- Job: strengthen a robot's thin floor where a guide for a support post is screwed down.
- The floor is 1.21 mm stainless 304. The post's axis is the datum.
- The guide stands on this part with a 70 mm land. Its spigot, 65.6 in diameter, must be located here.
- Four M5 screws on a 78 mm circle, at 45° to the robot's axes, come up through the floor into the guide.
- The guide's upper end is screwed to the robot's deck, 179 mm above this part.
- The tub's upright end plate has its inner face 48.1 mm from the axis. It can take load in its own plane.
- Load: 660 N upward through the guide, and 330 N of side drag at the foot of the post, about 330 mm below.
- Wet mud underneath, dry inside.
- 80 a year, four in each robot.

660 N on four screws is 165 N each, which would flex a 1.21 mm floor. A flat pad of 2.66 mm stainless 304 is (2.66 / 1.21)³ = 11 times as stiff as that sheet, and it welds to the tub. Mud can creep between pad and floor through their holes, so the weld runs unbroken round the pad's whole edge.

The side drag tips the guide with 330 N × 0.33 m = 109 N m. The deck holds the guide's top with 109 / 0.179 = 609 N, so little of that moment reaches the screws, and the spigot pushes sideways on the pad with 330 + 609 = 939 N. The spigot's end has a 0.5 mm chamfer, so it bears on 2.16 mm of the hole's wall. That is 939 / (65.6 × 2.16) = 6.6 N/mm², which is slight, and it acts in the plane of pad and floor, where they are stiff.

The pad is 100 × 98 mm. It is not centred on the post: one edge lies 48 mm from the axis, 0.1 mm short of the end plate, so that a weld there leads the load into the upright sheet. The opposite edge lies 50 mm out.

The 66 mm hole gives the guide's spigot 0.2 mm a side, enough to locate it after welding. Four 5.5 mm holes pass the screws. The corners are rounded to 6 mm.

A flat outline needs only laser cutting and deburring.

CAD program (CadQuery, mm):

```python
"""Doubler. It leads the post's load into the end plate, which lies toward +y."""

import cadquery as cq

THIN = 1.21
HEAVY = 2.66
CLEAR = {3: 3.4, 4: 4.5, 5: 5.5, 6: 6.6, 8: 9, 10: 11}  # clearance holes
TUB_L = 995
DOUBLER_W, DOUBLER_L = 100, 98  # under each post guide, welded to floor and end plate
HATCH_R = 6
POST_Y = 447
GUIDE_PCD = 78
FLOOR_HOLE = 66
PANEL_Y = TUB_L / 2 - THIN

pad = (
    cq.Workplane("XY", origin=(0, PANEL_Y - THIN - POST_Y - 0.1 - DOUBLER_L / 2, 0))
    .box(DOUBLER_W, DOUBLER_L, HEAVY, centered=(True, True, False))
    .edges("|Z")
    .fillet(HATCH_R)
    .faces(">Z")
    .workplane(origin=(0, 0, 0))
    .hole(FLOOR_HOLE)
    .faces(">Z")
    .workplane(origin=(0, 0, 0))
    .polarArray(GUIDE_PCD / 2, 45, 360, 4)
    .hole(CLEAR[5])
)

result = pad
```
